A micro servo's case, 22.8 × 12.2 mm, needs its base closed 4.3 mm below the joint, with the motor held up and two 1.0 mm wires let out at the end away from it. Taking z from the base and x from the middle toward the motor, the motor's end cap is at x 6.1, z 2.0, with a 4.0 mm bearing reaching down to z 1.5; a capacitor hangs to z 0.95; the wires reach down to z 0.9 where they are soldered to the motor, and run at z 3.3 through a comb at x -7.3 that is open below; and the case has lips 0.5 mm high, 0.4 mm wide and 0.5 mm in from its outline, and a tongue 2.6 mm wide over the wires' exit. Four screws with heads 2.0 mm across and 0.7 mm high enter from below at x ±10.1, y ±4.8 and must not stand proud, and yearly demand is 200,000.

The wires at the motor and the capacitor set the floor: at 0.8 mm thick it leaves 0.1 mm below the wires and 0.15 mm below the capacitor. PA6 fills that floor and lets small crush features yield without cracking.

Two ribs stand either side of the motor's rear bearing and stop at z 1.7. A pip on each reaches z 2.04, so at the drawn sizes it is crushed by 0.04 mm and holds the motor without play, and it gives way further to a longer can. A can more than 0.04 mm short misses the pips, and is then held only by its press fit in the case. For the cover to hold such a can too, the pips must be made taller, with CRUSH raised by as much as the motor's maker lets the can fall short.

A cross rib at x -6.0 rises to z 2.8, the underside of the wires, and keeps them from dropping out of the comb. The wires leave through a notch 2.7 mm wide, open at the end face, so the cover can be laid on after the lead is in place.

The screw heads sit in corner recesses 0.8 mm deep, with the floor stepped up over them to keep its thickness. The mould parts under the 0.1 mm chamfer of the rim.

CAD program (CadQuery, mm):

```python
"""Bottom cover. Origin: the middle of the base."""

import math
import cadquery as cq

CASE_L = 22.8
CASE_W = 12.2  # fits the class's frame opening of 23.3 x 12.7
CORNER_R = 0.6
EDGE_R = 0.2
SEAM_BREAK = 0.1
INSIDE_R = 0.4  # upright inside corners
FLOOR_R = 0.25  # where walls meet a floor or ceiling
WALL = 1.0
BASE_T = 0.8
DRAFT = 0.5
LOWER_SEAM = 4.3
DECK_Z = 15.0  # top of the gear deck; the motor's front bears on its underside
CRUSH = 0.04  # how far each pip stands into the motor's end cap
CRUSH_R = 0.3
CRUSH_TIP_R = 0.1  # at the pip's tip
SCREW_INSET = 1.3
SCREW_CLEAR = 1.35
SCREW_BOSS_R = 1.2
RECESS_R = 1.2
RECESS_DEEP = 0.8
SCREWS = [(i * (CASE_L / 2 - SCREW_INSET), j * (CASE_W / 2 - SCREW_INSET)) for i, j in ((-1, -1), (1, 1), (-1, 1), (1, -1))]
LIP_PLAY = 0.06  # a side
LIP_SIDE_L = 16
LIP_END_L = 5.6
LAP_INSET = 0.5  # of the half lap at the lower seam
LAP_H = 0.5
WIRE_D = 1.0
NOTCH_W = 2.7
NOTCH_L = 1.5
GRIP_X = -7.3  # the comb that grips the lead
GRIP_Z = 3.3
GRIP_L = 1.0  # along the wires
KEEPER_X = GRIP_X + GRIP_L + 0.3  # the rib of the bottom cover that keeps the wires in the comb
AXLE_CENTRES = 6.0
MESH_1_CENTRES = 5.6  # motor pinion to first gear
OUTPUT_FROM_END = 5.9
OUTPUT_X = OUTPUT_FROM_END - CASE_L / 2
MIDDLE_X = OUTPUT_X + AXLE_CENTRES
MOTOR_X = MIDDLE_X + MESH_1_CENTRES
RIB_T = 0.8  # of the rib under the wires
MOTOR_L = 12
MOTOR_Z = DECK_Z - WALL
MOTOR_REAR = MOTOR_Z - MOTOR_L
MOTOR_RIB = (2.4, 0.8)  # two of them stand behind the end cap
MOTOR_RIB_PITCH = 6.8
MOTOR_PIP_H = 0.3  # a crush pip on each presses the motor to the deck, and gives way to a longer can
MOTOR_PIP_PITCH = 6.0


def level(z, x=0):
    """A horizontal workplane at height z."""
    return cq.Workplane("XY", origin=(x, 0, z))


def rounded(length, width, radius):
    """A rectangle with rounded corners."""
    return cq.Sketch().rect(length, width).vertices().fillet(radius)


def corners(radius):
    """The four corner blocks, rounded about the screws."""
    size = 2 * (SCREW_INSET + radius)
    centres = [(x + math.copysign(SCREW_INSET, x), y + math.copysign(SCREW_INSET, y)) for x, y in SCREWS]
    return cq.Sketch().push(centres).rect(size, size).reset().vertices().fillet(radius)


def room(z=0):
    """The outline of the inside of the case, less the screw bosses, with its corners rounded."""
    x, y = CASE_L / 2 - WALL, CASE_W / 2 - WALL
    sx, sy = CASE_L / 2 - SCREW_INSET, CASE_W / 2 - SCREW_INSET
    bx, by = sx - SCREW_BOSS_R, sy - SCREW_BOSS_R
    mx, my = sx - SCREW_BOSS_R * math.sqrt(0.5), sy - SCREW_BOSS_R * math.sqrt(0.5)
    return (
        level(z)
        .moveTo(x, -by)
        .lineTo(x, by)
        .lineTo(sx, by)
        .threePointArc((mx, my), (bx, sy))
        .lineTo(bx, y)
        .lineTo(-bx, y)
        .lineTo(-bx, sy)
        .threePointArc((-mx, my), (-sx, by))
        .lineTo(-x, by)
        .lineTo(-x, -by)
        .lineTo(-sx, -by)
        .threePointArc((-mx, -my), (-bx, -sy))
        .lineTo(-bx, -y)
        .lineTo(bx, -y)
        .lineTo(bx, -sy)
        .threePointArc((mx, -my), (sx, -by))
        .close()
        .offset2D(-INSIDE_R)
        .offset2D(INSIDE_R)
    )


cover = (
    level(LOWER_SEAM)
    .placeSketch(rounded(CASE_L, CASE_W, CORNER_R))
    .extrude(-LOWER_SEAM, taper=DRAFT)
    .faces("<Z").edges().fillet(EDGE_R)
    .faces(">Z").edges().chamfer(SEAM_BREAK)
)

# The room steps in over the screw recesses
inside = room(LOWER_SEAM).extrude(BASE_T - LOWER_SEAM, taper=DRAFT).faces("<Z").edges().fillet(FLOOR_R)
pads = (
    level(BASE_T)
    .placeSketch(corners(RECESS_R + BASE_T))
    .extrude(RECESS_DEEP, taper=2 * DRAFT)
    .intersect(cq.Workplane("XY").box(CASE_L - WALL, CASE_W - WALL, 2 * LOWER_SEAM))
)
cover = cover.cut(inside).union(pads)

# The half lap: strips along the four walls
lap_inset = LAP_INSET - LIP_PLAY
lap_depth = LAP_H + LIP_PLAY
side_laps = (
    level(LOWER_SEAM)
    .rarray(1, CASE_W - 2 * lap_inset - WALL, 1, 2)
    .rect(LIP_SIDE_L + 2 * LIP_PLAY, WALL)
    .extrude(-lap_depth, taper=2 * DRAFT)
)
end_laps = (
    level(LOWER_SEAM)
    .rarray(CASE_L - 2 * lap_inset - WALL, 1, 2, 1)
    .rect(WALL, LIP_END_L + 2 * LIP_PLAY)
    .extrude(-lap_depth, taper=2 * DRAFT)
)
cover = cover.cut(side_laps).cut(end_laps)

# Two ribs with crush pips press on the motor's end cap
ribs = (
    level(BASE_T, MOTOR_X)
    .rarray(MOTOR_RIB_PITCH, 1, 2, 1)
    .rect(*MOTOR_RIB)
    .extrude(MOTOR_REAR - MOTOR_PIP_H - BASE_T, taper=2 * DRAFT)
)
pip = cq.Solid.makeCone(CRUSH_R, CRUSH_TIP_R, MOTOR_PIP_H + CRUSH)
pips = (
    level(MOTOR_REAR - MOTOR_PIP_H, MOTOR_X)
    .rarray(MOTOR_PIP_PITCH, 1, 2, 1)
    .eachpoint(lambda loc: pip.moved(loc), True)
)
cover = cover.union(ribs).union(pips)

# This rib lies under the wires beside the comb, and keeps them in their slots
keeper = (
    level(BASE_T / 2, KEEPER_X)
    .rect(RIB_T, CASE_W - WALL)
    .extrude(GRIP_Z - WIRE_D / 2 - BASE_T / 2, taper=DRAFT)
    .faces(">Z").edges().fillet(FLOOR_R)
)
cover = cover.union(keeper)

# Screw holes with their head recesses, and the lead's notch
recesses = level(0).placeSketch(corners(RECESS_R)).extrude(RECESS_DEEP, taper=2 * DRAFT)
holes = level(0).pushPoints(SCREWS).circle(SCREW_CLEAR / 2).extrude(LOWER_SEAM)
notch = (
    level(LOWER_SEAM, -CASE_L / 2)
    .placeSketch(rounded(2 * NOTCH_L, NOTCH_W, INSIDE_R))
    .extrude(-LOWER_SEAM, taper=DRAFT)
)
result = cover.cut(recesses).cut(holes).cut(notch)
```
